This piece holds a frameless motor in line with a strain wave reducer, inside a can of 104 mm bore. Measure back from the face where it meets the drive's nose. The reducer's ring, 85 mm across, stands 7 mm into it, with screw heads to 11 and a turning hub of 25.1 mm to 12.2. A 32 × 9 mm ball bearing lies from 15.2 to 24.2, held from behind by a 50 mm disc with three M3 on a 42 circle. The stator, 85 × 13, is glued in from 32 to 45; its windings, 80.6 across, reach 5.5 further at each end. A lid with an 85 mm spigot, 2 mm deep, closes the piece at 56. Four long M4 screws on a 95 circle tie lid, housing and nose together. Torque peaks at 2.2 N m, in dry air. Four a year.

The motor's air gap depends on stator and bearing sharing one axis. I turn the housing from 6061 and cut outside, stator bore and bearing seat in one chucking. The recess for the reducer's ring follows from the other end. Aluminium also carries the windings' heat away.

The outside is 103.6 mm, which slides into the can. The stator's bore is 85.05 mm, for a film of glue, and ends on a narrow ledge at 32 mm that sets the stator's depth. In front of it the bore is 82.6 mm and clears the windings by 1 mm all round.

A web 11.2 mm thick holds the bearing against a lip of 27 mm bore, through which the motor's shaft reaches the reducer. Three 3.4 mm holes in the web take the disc's screws. The recess is 13 mm deep and so clears the screw heads by 2 mm. The tie screws' 4.5 mm holes run the full length of the wall and are drilled from both ends.

The part in build123d (millimetres):

```python
"""Motor housing. The face that meets the drive's nose lies at z = -27; the piece runs back from it, along -z, to z = -83."""

import math
from collections import namedtuple
from build123d import *

UP = (Align.CENTER, Align.CENTER, Align.MIN)
Z = Vector(0, 0, 1)
CLEAR = {3: 3.4, 4: 4.5, 5: 5.5, 6: 6.6, 8: 9, 10: 11, 12: 13.5, 14: 14.5}
LEAD_IN = 0.5
Holes = namedtuple("Holes", "points along d depth pitch blind reamed sunk", defaults=[0])


def plain(points, along, d, depth, reamed=False, sunk=0):
    return Holes(points, along, d, depth, 0, False, reamed, sunk)


def ring(pcd, count, start=0):
    """Points on a bolt circle."""
    turns = [math.radians(start + 360 * k / count) for k in range(count)]
    return [(pcd / 2 * math.cos(a), pcd / 2 * math.sin(a)) for a in turns]


def level(points, z):
    return [(x, y, z) for x, y in points]


CAN_BORE = 104
STRAIN_WAVE_CUP_OD = 85  # circular spline outer diameter, h7
STRAIN_WAVE_CUP_W = 10  # circular spline width
STRAIN_WAVE_CUP_P = 5.2  # how far the input hub stands above the circular spline
SPLINE_D = STRAIN_WAVE_CUP_OD
WAVE_L = STRAIN_WAVE_CUP_W + STRAIN_WAVE_CUP_P
SPLINE_Z = -24
SPIGOT_Z = -27
BEARINGS = {"6002": (15, 32, 9, 20.4), "6000": (10, 26, 8, 15.1)}  # bore, outside, width, inner ring
TIE_PCD = 95
TIE_SCREWS = 4
STATOR_D = 85
STACK = 13
STACK_Z = -72
HOUSING_FLOOR = -40
HOUSING_END = -83
WAVE_Z, WAVE_SPACER, FRONT_BORE = SPLINE_Z - WAVE_L, (19, 15.1, 3), 27
FRONT_BEARING = WAVE_Z - WAVE_SPACER[2] - BEARINGS["6002"][2]
RETAINER_SCREWS = ring(42, 3)
MOTOR_D = CAN_BORE - 0.4
GLUE = 0.05
HOUSING = [(STATOR_D + GLUE, HOUSING_END, LEAD_IN), (MOTOR_D, HOUSING_END, LEAD_IN), (MOTOR_D, SPIGOT_Z, LEAD_IN), (SPLINE_D, SPIGOT_Z, LEAD_IN), (SPLINE_D, HOUSING_FLOOR), (FRONT_BORE, HOUSING_FLOOR),
           (FRONT_BORE, FRONT_BEARING + BEARINGS["6002"][2]), (BEARINGS["6002"][1], FRONT_BEARING + BEARINGS["6002"][2]), (BEARINGS["6002"][1], FRONT_BEARING, LEAD_IN), (STATOR_D - 2.4, FRONT_BEARING),
           (STATOR_D - 2.4, STACK_Z + STACK), (STATOR_D + GLUE, STACK_Z + STACK)]
HOUSING_HOLES = [plain(level(ring(TIE_PCD, TIE_SCREWS, 45), z), inward, CLEAR[4], (SPIGOT_Z - HOUSING_END) / 2) for z, inward in ((HOUSING_END, Z), (SPIGOT_Z, -Z))]
HOUSING_HOLES += [plain(level(RETAINER_SCREWS, HOUSING_FLOOR), -Z, CLEAR[3], HOUSING_FLOOR - FRONT_BEARING)]


def drill(tables):
    """Cuts holes into the part that is being built. A blind thread is drilled three pitches deeper."""
    for h in tables:
        with Locations(*[Plane(p, z_dir=h.along) for p in h.points]):
            Cylinder(h.d / 2, h.depth, align=UP, mode=Mode.SUBTRACT)
            if h.sunk:
                Cone(h.sunk / 2, 0, h.sunk / 2, align=UP, mode=Mode.SUBTRACT)
            if h.blind:
                core, deep = (h.d - h.pitch) / 2, h.depth + 3 * h.pitch
                Cylinder(core, deep, align=UP, mode=Mode.SUBTRACT)
                with Locations((0, 0, deep)):
                    Cone(core, 0, core / math.tan(math.radians(59)), align=UP, mode=Mode.SUBTRACT)


def half_section(outline):
    """The sketch of a turned piece, from corners (diameter, z), each with a chamfer (+) or a radius (-) as a third figure."""
    with BuildSketch(Plane.XZ) as section:
        Polygon(*[(p[0] / 2, p[1]) for p in outline], align=None)
        for d, z, size in [p for p in outline if len(p) == 3]:
            corner = section.vertices().sort_by_distance((d / 2, z, 0))[0]
            if size > 0:
                chamfer(corner, size)
            else:
                fillet(corner, -size)
    return section.sketch


outline = HOUSING
holes = HOUSING_HOLES

with BuildPart() as piece:
    revolve(half_section(outline), Axis.Z)
    drill(holes)

result = piece.part
```
